This part carries the pinion shaft of a belt-driven rack drive. The shaft runs in two 20 x 42 x 12 mm ball bearings, with a pinion overhung at one end and a belt pulley at the other. z = 0 is the mounting plate's face on the pinion side; the pulley side is positive.

- Plate: 12.7 mm thick, bored 52 mm, with M5 threads on a 44 mm square on its pulley side.
- A retainer, 56 mm square with a 36 mm hole, clamps the bearings from the pulley side with the same four screws. A shim of up to 0.5 mm goes under it.
- Room: 58 mm in diameter on the pinion side. The pinion's face is at z = -31.5, and its teeth are centred at -39.75. On the pulley side, nothing beyond z = 20.
- The shaft is 24.5 mm thick next to the pinion.
- Peak tooth load: 2,260 N sideways.
- 300 a year.

The pinion is overhung, so the bearings should sit far apart and close to the teeth. The cartridge reaches to z = -30, 1.5 mm short of the pinion. Its bearings are centred at -21.5 and 11.5, 33 mm apart. From the teeth, the nearer one then carries 2,260 x 51.25 / 33 = 3,500 N.

Both seats are one 42 mm H7 bore, turned through in one set-up, so they are in line without further care. A lip 2.5 mm thick with a 36 mm hole stops the outer ring and clears the shaft. Spacers between the bearings do the rest, and the retainer with its shim clamps the stack. Two bearings with 21 mm spacers fill 45 mm at most, and each bearing may be 0.12 mm narrower. In a bore 45.5 mm deep to the lip the gap could reach 0.74 mm, and a 0.5 mm shim would leave the outer rings 0.24 mm loose. So the depth to the lip is 45.15 mm, held to 45.1 to 45.2 mm. The gap is then 0.1 to 0.44 mm, and the shim is peeled to suit.

The outside is 51.96 mm, a close fit in the plate, and leaves a wall of 5 mm. A flange of 74 x 4.95 mm rests on the plate and takes the four screws.

C45 expands with the bearing rings, so the fit stays the same when the drive warms up; aluminium would loosen.

CAD program (CadQuery, mm):

```python
"""Bearing cartridge."""

import cadquery as cq

CLEARANCE = {3: 3.4, 4: 4.5, 5: 5.5, 6: 6.6, 8: 9, 10: 11}

BEARING_D = 42
BEARING_W = 12
BEARING_LIP = 36
RETAINER_SPOTS = [(x, y) for x in (-44 / 2, 44 / 2) for y in (-44 / 2, 44 / 2)]
REDUCER_T = 12.7
CARTRIDGE_D = 52
CARTRIDGE_END = -30
CARTRIDGE_TOP = 17.65  # hold 45.1 to 45.2 from here to the lip
SHIM = 0.15  # over bearings of full width; peeled from 0.5 at assembly until the retainer clamps the outer rings
PINION_BEARINGS = (-27.5, CARTRIDGE_TOP - SHIM - BEARING_W)
CARTRIDGE_OUT = [(CARTRIDGE_D - 2, CARTRIDGE_END), (CARTRIDGE_D - 0.04, CARTRIDGE_END + 1), (CARTRIDGE_D - 0.04, REDUCER_T), (74, REDUCER_T), (74, CARTRIDGE_TOP)]
CARTRIDGE_IN = [(BEARING_D + 1, CARTRIDGE_TOP), (BEARING_D, CARTRIDGE_TOP - 0.5), (BEARING_D, PINION_BEARINGS[0]), (BEARING_LIP, PINION_BEARINGS[0]), (BEARING_LIP, CARTRIDGE_END)]

result = (
    cq.Workplane("XZ")
    .polyline([(d / 2, z) for d, z in CARTRIDGE_OUT + CARTRIDGE_IN])
    .close()
    .revolve(360, (0, 0), (0, 1))
    .faces(">Z")
    .workplane(origin=(0, 0, CARTRIDGE_TOP))
    .pushPoints(RETAINER_SPOTS)
    .hole(CLEARANCE[5])
)
```
